- The job: cover the dust box of a round robot vacuum cleaner, hold it down on its seals, and come off by hand for emptying.
- Sizes in mm from the body's centre and the floor; front toward -y.
- It lies in a round recess, radius 101.2 at the rim (z 52) and 100.9 at the deck (z 48).
- At 45°, 135°, 225° and 315° the deck has slots from radius 97.9 to 100.9, 8.8 wide. The wall outside each slot ends in a free edge at z 39.5, radius 101.0.
- The dust box's top is at z 49.3, 86 wide, y -53 to 67. Its foam seals push up with at most 2.5 N.
- A 22 mm square button frame stands at y -75, up to z 50.6.
- A finger notch at the rear reaches under the edge; 10 N should free it.
- Daily use; 200,000 a year.

A cover that is snapped off every day needs a tough, good-looking plastic, so I mould it in ABS. The plate is 1.8 thick and 100.5 in radius, which leaves 0.5 to 0.7 all round. Its top is at z 51.6, just under the rim.

Four tabs, 1.2 thick and 7.5 wide at the root, drop through the slots and hook outward under the free edges. The barb has a 45° ramp on its holding side, so a pull at the notch releases it. It bends by up to 0.6 over a length of 10.9, which strains the root by 1.5 x 1.2 x 0.6/10.9², or 0.9%. The release force is still to be tested.

A thin ring near the edge rests on the deck. Two ribs, 100 long at x ±36, reach down to z 49.3 and press the dust box on its seals. Shorter ribs around them rest on the deck. The button opening is 23 square, 0.5 clear all round.

The part in build123d (millimetres):

```python
"""Lid."""

import math
from build123d import *

WALL = 1.8  # shells
THIN = 1.5  # inner housings
RIB = 1.1
DRAFT = 1  # degrees
RIB_DRAFT = 0.6  # degrees, on ribs, bosses and bores
R = 115
DECK = 48  # the deck under the lid
LID_R = 100.5
LID_TOP = 51.6
TAB_ANGLES = (45, 135, 225, 315)  # the lid's snap tabs
TAB_W = 7.5
TAB_ARC = 5
TAB_T = 1.2
TAB_BARB = 0.9
CATCH_Z = 39.5
TAB_CREST = CATCH_Z + 0.3 - TAB_BARB  # the barb lets go over a ramp of 45 degrees
BUTTON_Y = -75
OPENING, OPENING_R = 23, 3.2  # in the lid
BOX_Y0 = -53
BOX_Y1 = 67
BOX_TOP = 47.8


def polar(radius, angle, about=(0, 0)):
    return (about[0] + radius * math.cos(math.radians(angle)), about[1] + radius * math.sin(math.radians(angle)))


def lean(height, angle=DRAFT):
    return abs(height) * math.tan(math.radians(angle))


CUT = Mode.SUBTRACT
UP = (Align.CENTER, Align.CENTER, Align.MIN)
AXIS = [(0, 0)]


def oblong(x0, x1, y0, y1, radius=0, grow=0):
    with BuildSketch() as outline:
        with Locations(((x0 + x1) / 2, (y0 + y1) / 2)):
            if radius:
                RectangleRounded(x1 - x0 + 2 * grow, y1 - y0 + 2 * grow, radius + grow)
            else:
                Rectangle(x1 - x0 + 2 * grow, y1 - y0 + 2 * grow)
    return outline.sketch


def square(side, radius, y=0):
    return oblong(-side / 2, side / 2, y - side / 2, y + side / 2, radius)


def profile(points, plane=Plane.XZ):
    with BuildSketch(plane) as outline:
        with BuildLine():
            Polyline(*points, close=True)
        make_face()
    return outline.sketch


def prism(outline, root, tip, angle=DRAFT):
    """The outline at height root, drawn in by the draft on its way to height tip."""
    with BuildPart() as solid:
        extrude(outline.moved(Pos(0, 0, root)), abs(tip - root), dir=(0, 0, math.copysign(1, tip - root)))
        if angle:
            sides = [face for face in solid.faces() if abs(face.normal_at().Z) < 0.01]
            draft(sides, Plane.XY.offset(root), angle * math.copysign(1, tip - root))
    return solid.part


def block(outline, root, tip, angle=DRAFT, mode=Mode.ADD):
    add(prism(outline, root, tip, angle), mode=mode)


def pocket(outline, mouth, end, angle=DRAFT):
    block(outline, mouth, end, angle, CUT)


def boss(spots, d, root, tip, angle=RIB_DRAFT, mode=Mode.ADD):
    """Round posts, d across at the tip and wider toward the root."""
    radii = [d / 2 + lean(tip - root, angle), d / 2]
    with Locations(*[(x, y, min(root, tip)) for x, y in spots]):
        if angle:
            Cone(*(radii if root < tip else radii[::-1]), abs(tip - root), align=UP, mode=mode)
        else:
            Cylinder(d / 2, abs(tip - root), align=UP, mode=mode)


def bore(spots, d, mouth, end, angle=0, lead=0):
    """Holes, d across at their end, with a lead-in at the mouth."""
    boss(spots, d, mouth, end, angle, CUT)
    if lead:
        boss(spots, d + 2 * lean(end - mouth - math.copysign(lead, end - mouth), angle), mouth, mouth + math.copysign(lead, end - mouth), 45, CUT)


def ribs(places, length, root, tip, thick=RIB):
    """Ribs that start at each (x, y) and run out at its angle."""
    one = prism(oblong(0, length, -thick / 2, thick / 2, grow=lean(tip - root, RIB_DRAFT)), root, tip, RIB_DRAFT)
    add([Pos(x, y) * Rot(0, 0, angle) * one for (x, y), angle in places])


def arc_piece(points, arc):
    """A short piece of a ring about z, centred on +x."""
    with BuildPart() as piece:
        revolve(profile(points), Axis.Z, arc)
    return Rot(0, 0, -arc / 2) * piece.part


def across(points, width):
    """A side view (y, z), run through the width."""
    with BuildPart() as solid:
        extrude(profile(points, Plane.YZ), width / 2, both=True)
    return solid.part


def tab_taper():
    """A snap tab narrows toward its barb, so that the mould's halves shut on its sides at an angle."""
    root, tip = LID_TOP - WALL, CATCH_Z - 3
    half = TAB_W / 2 - lean(root - tip, 4)
    return across([(-TAB_W / 2, root), (-half, tip), (half, tip), (TAB_W / 2, root)], 2 * R)


under, foot = LID_TOP - WALL, LID_R + 0.1
tab = arc_piece([(LID_R - TAB_T, under), (LID_R, under), (foot, TAB_CREST + TAB_BARB), (foot + TAB_BARB, TAB_CREST), (foot + TAB_BARB, TAB_CREST - 0.25),
                 (foot - 0.1, TAB_CREST - 2), (foot - TAB_T, TAB_CREST - 2)], TAB_ARC + 1) & tab_taper()
with BuildPart() as lid:
    boss(AXIS, 2 * LID_R, under, LID_TOP, 0)
    fillet(lid.edges().group_by(Axis.Z)[-1], 0.4)
    # A ring rests on the deck, and four tabs snap under the shell's catches
    boss(AXIS, 2 * LID_R - 6, under, DECK, 2)
    bore(AXIS, 2 * LID_R - 8.2, DECK, under, 2)
    add([Rot(0, 0, angle) * tab for angle in TAB_ANGLES])
    # Ribs hold the dust box down on its gaskets and rest on the deck
    ribs([((x, BOX_Y0 + 10), 90) for x in (-36, 36)], BOX_Y1 - BOX_Y0 - 20, under, BOX_TOP + THIN)
    ribs([(polar(64, a), a) for a in (0, 180)] + [(polar(72, a), a) for a in (30, 150, 210, 235, 305, 330)], 22, under, DECK, 1)
    pocket(square(OPENING, OPENING_R, BUTTON_Y), LID_TOP, under, 3)

result = lid.part
```
